Inside a power module, this piece joins the top of a thyristor to the opposite electrode. It carries every other half wave of 200 A, which is 141 A rms.

- Datum: the electrodes' top face, midway between them; y toward the thyristor; x = 0 lies 7.75 mm beside the module's centre line.
- Near electrode: from y = 3 on. It is at the other potential and must not be touched.
- Thyristor's contact: 1.8 mm up, y = 11.5 to 24.5, x = -12.2 to 3.2.
- Far electrode: from y = -3 outward, at z = 0. Another chip stands on it from y = -11.
- Room: a wall at x = 7.1 and a ceiling at z = 6.4. A second strap, turned half round about x = -7.75, needs the space beyond that line.
- Soldered at both ends; surrounded by soft gel.
- Yearly need: 30,000.

The two contacts differ in height by 1.8 mm, so the strap is a flat bar with one joggle. It is stamped from soft ETP copper in a progressive die, then tinned for soldering.

At 13.5 x 3 mm it has 40.5 mm²: 141 / 40.5 = 3.5 A/mm². That width leaves 2 mm to the second strap and still clears the wall.

The low end lies flat for 6 mm, from y = -9 to -3, and stops 2 mm short of the other chip. The joggle has to fit into the gap between the electrodes. At 20 degrees it reaches full height at about y = 3.5, so over the near electrode the strap keeps practically the chip's 1.8 mm, filled by gel. The inner radii are 3 mm, one thickness. The high end stops at y = 24.5, level with the chip's contact.

CAD program (OpenSCAD, mm):

```openscad
// Bridge strap. Joggled bridge from one chip's cathode down to the other electrode.

$fn = 96;

SILICON_T = 0.4;
BUFFER_T = 0.7;
STRAP_W = 13.5;
STRAP_T = 3;
STRAP_R = 3;
STRAP_ANGLE = 20;
STRAP_FROM = -9;
STRAP_LAND = 6;
STRAP_TO = 24.5;
CHIP_H = SILICON_T + 2 * BUFFER_T;

mid_r = STRAP_R + STRAP_T / 2;
outer_r = STRAP_R + STRAP_T;
bend = mid_r * tan(STRAP_ANGLE / 2);  // from a knee to the end of its arc
knee = STRAP_FROM + STRAP_LAND + bend;

// Bend centres, in the side view
lower = [knee - bend, outer_r];
upper = [knee + CHIP_H / tan(STRAP_ANGLE) + bend, CHIP_H - STRAP_R];

function arc(c, r, from, to) =
    let (n = ceil($fn * abs(to - from) / 360))
    [for (i = [0:n]) let (t = from + (to - from) * i / n) c + r * [cos(t), sin(t)]];

module side_profile() {
    polygon(concat(
        // underside
        [[STRAP_FROM, 0]],
        arc(lower, outer_r, -90, -90 + STRAP_ANGLE),
        arc(upper, STRAP_R, 90 + STRAP_ANGLE, 90),
        [[STRAP_TO, CHIP_H]],
        // top
        [[STRAP_TO, CHIP_H + STRAP_T]],
        arc(upper, outer_r, 90, 90 + STRAP_ANGLE),
        arc(lower, STRAP_R, -90 + STRAP_ANGLE, -90),
        [[STRAP_FROM, STRAP_T]]
    ));
}

rotate([90, 0, 90])
    linear_extrude(height = STRAP_W, center = true)
        side_profile();
```
